- Job: the grip by which one person lifts or drags a small survey boat, at its bow.
- It stands in two feet on the foredeck, 120 mm apart across the boat. Each foot has a round socket of 9.2 mm bore. Its floor is 4 mm and its rim 11 mm above the deck.
- An M5 screw comes up through the middle of each socket floor and projects 6.2 mm above it.
- Load: 270 N at mid-grip, straight up or straight forward.
- Room for four gloved fingers: at least 100 mm between the uprights and 28 mm between deck and grip.
- Wet, often knocked, held with bare hands; fresh water.
- 150 a year.

Bare hands, water and knocks call for a smooth part with no coating to chip, so I bend it from 316 stainless rod and polish it. The sockets take 9 mm rod.

With the load in mid-grip and the grip taken as simply supported over 120 mm, the stress is 270 x 120 / 4 / 71.6 = 113 MPa. Annealed 316 yields at about 205 MPa. A forward pull bends the grip just as much, and the tapped foot of each upright less: 135 N x 31 mm / 64.8 mm³ = 65 MPa.

Two bends of 12 mm centreline radius make the whole shape. The rod's axis runs 35 mm above the deck, which leaves 30.5 mm under the grip and 111 mm between the uprights.

Each end is tapped M5 for 11 mm and drilled to 13 mm. The screw enters 6.2 mm, so it clamps the end on the socket floor before it runs out of thread.

The model, in OpenSCAD:

```openscad
// Handle.

$fn = 96;

HANDLE_SPAN = 120;
HANDLE_H = 35;
HANDLE_D = 9;
HANDLE_R = 12;
HANDLE_TAP = 11;
HANDLE_DRILL = 13;
FOOT_FLOOR = 4;

eps = 0.01;
y = HANDLE_SPAN / 2;

module leg() {
    translate([0, y, FOOT_FLOOR])
        cylinder(d = HANDLE_D, h = HANDLE_H - HANDLE_R - FOOT_FLOOR + eps);
}

module bend() {
    translate([0, y - HANDLE_R, HANDLE_H - HANDLE_R])
        rotate([90, 0, 90])
            rotate_extrude(angle = 90)
                translate([HANDLE_R, 0])
                    circle(d = HANDLE_D);
}

module grip() {
    translate([0, 0, HANDLE_H])
        rotate([90, 0, 0])
            cylinder(d = HANDLE_D, h = 2 * (y - HANDLE_R + eps), center = true);
}

module screw_hole() {
    translate([0, 0, -eps]) {
        cylinder(r = 2.5, h = HANDLE_TAP + eps);
        cylinder(r = 2.1, h = HANDLE_DRILL + eps);
    }
}

difference() {
    union() {
        grip();
        for (side = [0, 1])
            mirror([0, side, 0]) {
                leg();
                bend();
            }
    }
    for (side = [-1, 1])
        translate([0, side * y, FOOT_FLOOR])
            screw_hole();
}
```
